This link carries a robot's wrist and its two motors. Datum: rear face centre, x forward, y along wrist axis J5 at x = 488 mm.

Behind: a flange 156 across with a 100 mm pilot, 3.5 proud, eight M6 on 142 (pairs at ±12° about y and z) and a 4 mm pin at radius 66, 45°. The wrist, 84 wide, folds back to 133 mm behind J5. At y = 60 sits a reducer: 72 mm spigot, eight M4 on 80. At y = -60, a bearing, 78 x 10, then a seal, 70 x 7.

The motors, 60 square and 118 long, lie across at x = 308 (from y = 60) and 228 (from y = -60), on plates with four M4, 32 by 78 apart. Covers need six M4 a side: x = 186, 402, 524, z = ±42, ±45, ±37. Wires arrive centrally and need one tie. Two-pin gauges set J4 and J5 to zero, and need a 4 mm hole each: from below at x = 9, y = 0, and from above at x = 488, y = 51.

Bending 1,000 N m, twist 170. 500 a year.

A hollow link with a fork, light because the whole arm carries it: I cast it in A356 in sand, with one core along its length and one in the fork.

The neck is the slimmest section, 110 mm round with a 6 mm wall. There 1,000 N m / 48 cm³ gives 21 MPa. Forward of it the body squares up to hold the motors. A window of 159 by 64 mm goes through both sides, so each motor slides in from its own side and can shift to tension its belt.

The fork is 88 mm wide inside, 2 mm clear of the wrist on each side, with cheeks 16 mm thick that hold the reducer, bearing and seal. Its root lies 135 mm behind J5, so the folded wrist clears it by 2 mm.

The rear flange is 18 mm thick and faced on its back for the screw heads. A cast bar with a tongue crosses the inside at the window's rear end, and takes the tie.

CAD program (build123d, mm):

```python
"""Forearm. Here the rear face, the brief's datum, is at x = 262, and J5 is at x = 750."""

import functools
import math
from bisect import bisect
from collections import namedtuple
from itertools import accumulate
from build123d import *

FOREARM = 750
MIDDLE = (0, 0)
J5_AT = (FOREARM, 0)
STOCK = 3
LEAD_IN = 0.5
SLIP = 0.02
PITCH = {3: 0.5, 4: 0.7, 5: 0.8, 6: 1, 8: 1.25, 10: 1.5, 12: 1.75, 16: 2}
CLEAR = {3: 3.4, 4: 4.5, 5: 5.5, 6: 6.6, 8: 9, 10: 11, 16: 18}
Faced = namedtuple("Faced", "low high top floor")
Bored = namedtuple("Bored", "d spots top floor cored fit", defaults=(0, False))  # a fit has a lead-in and is fine bored to H7
BackFaced = namedtuple("BackFaced", "d level past")  # a face about the middle that looks away from its side; it ends at d, and is reached through a bore or round a rim of diameter past
Drilled = namedtuple("Drilled", "d spots top floor")
Reamed = namedtuple("Reamed", "d spots top floor")
Tapped = namedtuple("Tapped", "m spots top floor pitch", defaults=(None,))
BACK_FACE_T = 6
WRIST_DOWEL = 4


def polar(r, angle, about=MIDDLE):
    return about[0] + r * math.cos(math.radians(angle)), about[1] + r * math.sin(math.radians(angle))


def circle_of(count, pcd, first=0, about=MIDDLE):
    return [polar(pcd / 2, first + 360 * k / count, about) for k in range(count)]


def moved(spots, by):
    return [(u + by[0], v + by[1]) for u, v in spots]


def grid(us, vs):
    return [(u, v) for u in us for v in vs]


def zero_holes(*holes):
    """Holes (side, spot, level) for a two-pin gauge, which enters both links of a joint only at its zero"""
    return {side: [Reamed(4, [spot], level, level - float(side[0] + "7"))] for side, spot, level in holes}


Reducer = namedtuple("Reducer", "case flange case_m case_spots out_d out_z out_m out_spots")
J5_UNIT = Reducer([(88, -10, 0), (72, 0, 26)], 0, 4, circle_of(8, 80), 50, 30, 5, circle_of(8, 30))
FOREARM_DOWEL = [polar(66, 45)]
FOREARM_ROOT = 262
CHEEK_IN = 44
CHEEK_OUT = 60
PILOT = 4  # depth of the rear recess, in which the 100 mm pilot stands
FOREARM_ROWS = [(270, -59, 59, -59, 59, 2, 0), (325, -55, 55, -55, 55, 2, 0), (370, -56, 56, -58, 58, 2.4, 0), (415, -61, 61, -66, 66, 4, 0), (455, -65, 65, -70, 70, 6, 0),
                (630, -62, 62, -70, 70, 6, 0), (755, -58, 58, -70, 70, 8, 0), (782, -56, 56, -70, 70, 9, 0), (796, -47, 47, -70, 70, 9, 0), (802, -33, 33, -70, 70, 9, 0)]
FOREARM_WALL, FOREARM_FLANGE_D, FOREARM_FLANGE_T, FORK_ROOT = 6, 156, 18, 615
FOREARM_SPOTS = circle_of(4, 142, -12) + circle_of(4, 142, 12)  # in pairs over the flat sides, along which a long bit reaches them
J5_MOTOR_X, J6_MOTOR_X, MOTOR_WINDOW = 570, 490, (445, 604, 32)
MOTOR_PLATE_SPOTS, FOREARM_BRIDGE, FOREARM_TIE_X = grid((-16, 16), (-39, 39)), (425, -37), 445
SIDE_COVER_SPOTS = [(x, s * z) for x, z in ((448, 42), (664, 45), (786, 37)) for s in (-1, 1)]
J5_BEARING = (60, 78, 10)
J5_SEAL = (J5_BEARING[0], 70, 7)
END_FLOAT = 0.1  # inner rings are pressed on at the bench; outer rings slide into their bores


def cheek_cuts(s, motor_x):
    return [Faced((370, -68), (806, 68), s * (CHEEK_OUT + STOCK), s * CHEEK_OUT),
            Tapped(4, SIDE_COVER_SPOTS + moved(MOTOR_PLATE_SPOTS, (motor_x, 0)), s * CHEEK_OUT, s * (CHEEK_OUT - 10))]


FOREARM_CUTS = {
    "+Y": [*cheek_cuts(1, J5_MOTOR_X), Tapped(4, moved(J5_UNIT.case_spots, J5_AT), CHEEK_OUT, CHEEK_OUT - 11),
           Bored(J5_UNIT.case[1][0], [J5_AT], CHEEK_OUT, CHEEK_IN - 1, 0, True)],
    "-Y": [*cheek_cuts(-1, J6_MOTOR_X), Bored(J5_BEARING[1] + SLIP, [J5_AT], -CHEEK_OUT, J5_BEARING[2] + END_FLOAT - CHEEK_OUT, 0, True),
           Bored(J5_SEAL[1], [J5_AT], J5_BEARING[2] + END_FLOAT - CHEEK_OUT, 1 - CHEEK_IN, 0, True)],
    "-X": [Bored(164, [MIDDLE], FOREARM_ROOT - STOCK, FOREARM_ROOT, 84), Bored(100, [MIDDLE], FOREARM_ROOT, FOREARM_ROOT + PILOT, 84, True),
           BackFaced(128, FOREARM_ROOT + FOREARM_FLANGE_T, FOREARM_FLANGE_D), Drilled(CLEAR[6], FOREARM_SPOTS, FOREARM_ROOT, FOREARM_ROOT + FOREARM_FLANGE_T),
           Reamed(WRIST_DOWEL, FOREARM_DOWEL, FOREARM_ROOT, FOREARM_ROOT + 5)],
}
FOREARM_ZERO = zero_holes(("-Z", (FOREARM_ROOT + 9, 0), -FOREARM_FLANGE_D / 2 - 1), ("+Z", (FOREARM, 51), 57))


def section(x, y0, y1, z0, z1, n, mid, slope, side):
    """The outline across X at x: y0 to y1 wide at height mid, z0 to z1 high. n: 2 an ellipse, 3 full, 6 nearly square; (above, below) if they differ. Both halves lean in from mid by slope, the draft."""
    y, half, edges = (y0 + y1) / 2, (y1 - y0) / 2, []
    for high, power in zip((z1 - mid, z0 - mid), n if isinstance(n, tuple) else (n, n)):
        if abs(high) < 1e-6:
            edges.append(Edge.make_line((x, y1, mid), (x, y0, mid)))
            continue
        lean = min(slope * abs(high), 0.6 * half)
        turns = [k * math.pi / 400 for k in range(401)]
        rise = [abs(math.sin(t)) ** (2 / power) if 0 < k < 400 else 0 for k, t in enumerate(turns)]
        fine = [Vector(x, y + (half - lean * r) * math.copysign(abs(math.cos(t)) ** (2 / power), math.cos(t)), mid + high * r) for t, r in zip(turns, rise)]
        run = [0, *accumulate((b - a).length for a, b in zip(fine, fine[1:]))]
        spots = [(bisect(run, s := run[-1] * k / 12) - 1, s) for k in range(1, 12)]
        points = [fine[0], *(fine[i] + (fine[i + 1] - fine[i]) * ((s - run[i]) / (run[i + 1] - run[i])) for i, s in spots), fine[-1]]
        ways = [Vector(0, -lean, way * high).normalized() * (run[-1] / 12) for way in (1, -1)]
        edges.append(Edge.make_spline(points, ways, parameters=list(range(13)), scale=False))
    return Wire([edges[side < 0], Edge.make_line((x, y0, mid), (x, y1, mid))] if side else edges)


def rounded(s, depth, how):
    """Rows that close the end s over depth: a "dome", a barrel about "y" or "z" (which narrows at its tip, for draft), or "flat" with an edge of that radius."""
    x, y0, y1, z0, z1, n, mid = s
    y, out = (y0 + y1) / 2, []
    for f in (0.12, 0.2, 0.3, 0.4, 0.5, 0.6, 0.7, 0.8, 0.87, 0.93, 0.97, 0.99, 1):
        fy, fz = {"dome": (f, f), "y": (1, f), "z": (f, 1 - (1 - f) ** 4 * 1.3), "flat": (1, 1)}[how]
        edge = abs(depth) * (1 - f) * (how == "flat")
        out.append((x + depth * (1 - math.sqrt(1 - f * f)), y + (y0 - y) * fy + edge, y + (y1 - y) * fy - edge, mid + (z0 - mid) * fz + edge, mid + (z1 - mid) * fz - edge, n, mid))
    return out


def even(rows):
    """Rows at even steps, on curves that pass through the given ones and never overshoot them: a loft through uneven sections bulges."""
    flat = [(*r[:5], *(r[5] if isinstance(r[5], tuple) else (r[5], r[5])), r[6]) for r in rows]
    steps = [math.hypot(b[0] - a[0], max(abs(v - u) for u, v in zip(a[1:5], b[1:5]))) for a, b in zip(flat, flat[1:])]
    rates = [[(v - u) / h for u, v in zip(a, b)] for a, b, h in zip(flat, flat[1:], steps)]
    slopes = [rates[0], *([2 * p * q / (p + q) if p * q > 0 else 0 for p, q in zip(a, b)] for a, b in zip(rates, rates[1:])), rates[-1]]
    out, count = [], min(max(round(sum(steps) / 15), 20), 40)
    for i in range(count):
        s, k = i * sum(steps) / (count - 1), 0
        while k < len(steps) - 1 and s > steps[k]:
            s, k = s - steps[k], k + 1
        t, h = s / steps[k], steps[k]
        r = [(1 + 2 * t) * (1 - t) ** 2 * a + t * (1 - t) ** 2 * h * p + t * t * (3 - 2 * t) * b + t * t * (t - 1) * h * q for a, b, p, q in zip(flat[k], flat[k + 1], slopes[k], slopes[k + 1])]
        out.append((*r[:5], (r[5], r[6]), r[7]))
    return out


def laid(rows, wall, start, end, past):
    rows = [(*r[:5], r[5] if len(r) > 5 else 2.5, r[6] if len(r) > 6 else (r[3] + r[4]) / 2) for r in rows]
    if wall:
        slope = lambda k, i: (rows[min(k + 1, len(rows) - 1)][i] - rows[max(k - 1, 0)][i]) / (rows[min(k + 1, len(rows) - 1)][0] - rows[max(k - 1, 0)][0])
        rows = [(r[0], *(r[i] + wall * math.hypot(1, slope(k, i)) * (1 if i % 2 else -1) for i in range(1, 5)), *r[5:]) for k, r in enumerate(rows)]
    for way, how in ((1, start), (-1, end)):
        first, rest = (rows[0], rows[1:]) if way > 0 else (rows[-1], rows[-2::-1])
        first = (first[0] + way * (wall if how else -past * bool(wall)), *first[1:])
        rows = ((rounded(first, way * max(how[0] - wall, 1), how[1]) if how else [first]) + rest)[::way]
    return even(rows)


def body(rows, wall=0.0, start=None, end=None, side=0, past=1.0, draft=1.5, at=Plane.XY):
    """A smooth solid along X through rows (x, y0, y1, z0, z1, n, mid); n and mid may be left off; mid = z0 (a flat bottom) is for solid bodies with square or dome ends only.
    start, end: (depth, "dome", "y", "z" or "flat") closes that end inside the first or last x, round or with an edge radius, and the next row lies further in than depth; None cuts it square and leaves it open.
    With wall: the room inside, which runs past an open end. side: 1 or -1 gives only what lies above or below mid; a room then reaches 1 past it, so that a half shell is the one less the other. at: where X, Y and Z lie."""
    rows = [(*r[:6], r[6] - side * bool(wall)) for r in laid(rows, wall, start, end, past)]
    near = [(rows[max(k - 1, 0)], rows[min(k + 1, len(rows) - 1)]) for k in range(len(rows))]
    steep = [min(math.hypot(1, max(abs(b[1] - a[1]), abs(b[2] - a[2])) / (b[0] - a[0])), 4) for a, b in near]
    return Solid.make_loft([at * section(*r, math.tan(math.radians(draft)) * s, side) for r, s in zip(rows, steep)])


def way(side):
    return Vector(*[float(side[0] + "1") * (side[1] == axis) for axis in "XYZ"])


def point(side, spot, level):
    across = list(spot)
    across.insert("XYZ".index(side[1]), level)
    return Vector(*across)


def seat(side, spot, level):
    """The place on a side, with its z pointing out of that side."""
    return Plane(point(side, spot, level), x_dir=(0, 1, 0) if side[1] == "X" else (1, 0, 0), z_dir=way(side)).location


def rod(d, side, spot, start, end, end_d=None):
    """A cylinder or cone between two levels."""
    a, b = point(side, spot, start), point(side, spot, end)
    plane = Plane(a, z_dir=b - a)
    return Solid.make_cylinder(d / 2, (b - a).length, plane) if end_d is None else Solid.make_cone(d / 2, end_d / 2, (b - a).length, plane)


def block(xs, ys, zs):
    return Solid.make_box(*(abs(b - a) for a, b in (xs, ys, zs)), Plane((min(xs), min(ys), min(zs))))


def outline(corners):
    """A face in XY from corners (x, y) or (x, y, radius)."""
    face = Face(Wire.make_polygon([c[:2] for c in corners]))
    for x, y, r in [c for c in corners if len(c) == 3]:
        face = face.fillet_2d(r, [face.vertices().sort_by_distance((x, y, 0))[0]])
    return face


def spun(corners):
    """Corners (r, z) or (r, z, radius) revolved about Z."""
    return Solid.revolve(Plane.XZ * outline(corners), 360, Axis.Z)


def hull(circles, grow=0):
    """The wire drawn taut round circles (x, y, r), which are listed anticlockwise."""
    pairs = list(zip(circles, circles[1:] + circles[:1]))
    normals = [math.degrees(math.atan2(b[1] - a[1], b[0] - a[0]) - math.acos((a[2] - b[2]) / math.dist(a[:2], b[:2]))) for a, b in pairs]
    edges = []
    for (a, b), before, after in zip(pairs, normals[-1:] + normals, normals):
        sweep = (after - before) % 360
        edges.append(Edge.make_three_point_arc(*(polar(a[2] + grow, before + sweep * k / 2, a) for k in range(3))))
        edges.append(Edge.make_line(polar(a[2] + grow, after, a), polar(b[2] + grow, after, b)))
    return Wire(edges)


def corner_circles(xs, ys, r):
    return [(xs[0] + r, ys[0] + r, r), (xs[1] - r, ys[0] + r, r), (xs[1] - r, ys[1] - r, r), (xs[0] + r, ys[1] - r, r)]


def slab(circles, levels, plane=Plane.XY):
    """A ruled loft of a hull through levels (height, how much it has grown there)."""
    return Solid.make_loft([plane.offset(z) * hull(circles, grow) for z, grow in levels], ruled=True)


def pitch_of(cut):
    return cut.pitch or PITCH[cut.m]


def drill_of(cut):
    """Diameter and full depth of the hole that is drilled for a tap or a reamer."""
    depth = abs(cut.top - cut.floor)
    return (cut.m - pitch_of(cut), depth + 2 * pitch_of(cut)) if isinstance(cut, Tapped) else (cut.d - 0.15, depth + 1)


def cutter(cut):
    """What one hole takes away, with its mouth at z = 0."""
    r, depth = cut[0] / 2, abs(cut.top - cut.floor)
    mouth = [(r + LEAD_IN, 0), (r, -LEAD_IN)] if isinstance(cut, Bored) and cut.fit else [(r, 0)]
    end = [(0, -depth)]
    if isinstance(cut, (Tapped, Reamed)):
        d, deep = drill_of(cut)
        depth = deep if isinstance(cut, Reamed) else depth
        end = [*dict.fromkeys([(d / 2, -depth), (d / 2, -deep)]), (0, -deep - d / 2 * math.tan(math.radians(20)))]
    return spun([(0, 0), *mouth, (r, -depth), *end])


def machine(cuts):
    """Cuts the listed features from the part that is being built."""
    for side, features in cuts.items():
        for cut in features:
            if isinstance(cut, Faced):
                add(block(*zip(point(side, cut.low, cut.floor), point(side, cut.high, cut.top))), mode=Mode.SUBTRACT)
            elif isinstance(cut, BackFaced):
                disc, rim = (rod(d, side, MIDDLE, cut.level, cut.level - float(side[0] + "1") * BACK_FACE_T) for d in (cut.d, cut.past + 2 * STOCK))
                add(disc if cut.d > cut.past else rim.cut(disc), mode=Mode.SUBTRACT)
            else:
                with Locations(*[seat(side, spot, cut.top) for spot in cut.spots]):
                    add(cutter(cut), mode=Mode.SUBTRACT)


def fork_gap():
    return slab(corner_circles((FORK_ROOT, 850), (-CHEEK_IN, CHEEK_IN), 8), [(-80, 0), (80, 0)])


@functools.cache
def forearm_skin():
    with BuildPart() as p:
        add(body(FOREARM_ROWS, at=Plane.XZ))
        add(block((200, 900), (-CHEEK_OUT - STOCK, CHEEK_OUT + STOCK), (-100, 100)), mode=Mode.INTERSECT)
        add(rod(FOREARM_FLANGE_D, "+X", MIDDLE, FOREARM_ROOT - STOCK, FOREARM_ROOT + FOREARM_FLANGE_T + STOCK))
    return p.part


def motor_window(levels):
    return slab(corner_circles(MOTOR_WINDOW[:2], (-MOTOR_WINDOW[2], MOTOR_WINDOW[2]), 5), levels, Plane.XZ)


@functools.cache
def forearm_room():
    with BuildPart() as p:
        add(body(FOREARM_ROWS, FOREARM_WALL, at=Plane.XZ))
        add(block((FOREARM_ROOT + 14, FORK_ROOT - 8), (11 - CHEEK_OUT, CHEEK_OUT - 11), (-100, 100)), mode=Mode.INTERSECT)
        add(rod(84, "+X", MIDDLE, FOREARM_ROOT - STOCK, 300))
        add(motor_window([(-CHEEK_OUT - STOCK, 0), (CHEEK_OUT + STOCK, 0)]))
        x, z = FOREARM_BRIDGE  # a bar with a tongue, to which the wrist's cables are tied
        add([rod(9, "+Y", (x, z), -CHEEK_OUT, CHEEK_OUT), rod(8, "+X", (0, z), x, FOREARM_TIE_X + 10)], mode=Mode.SUBTRACT)
    return p.part


with BuildPart() as p:
    add(forearm_skin())
    add([forearm_room(), fork_gap()], mode=Mode.SUBTRACT)
    machine(FOREARM_CUTS)
    machine(FOREARM_ZERO)

result = p.part
```
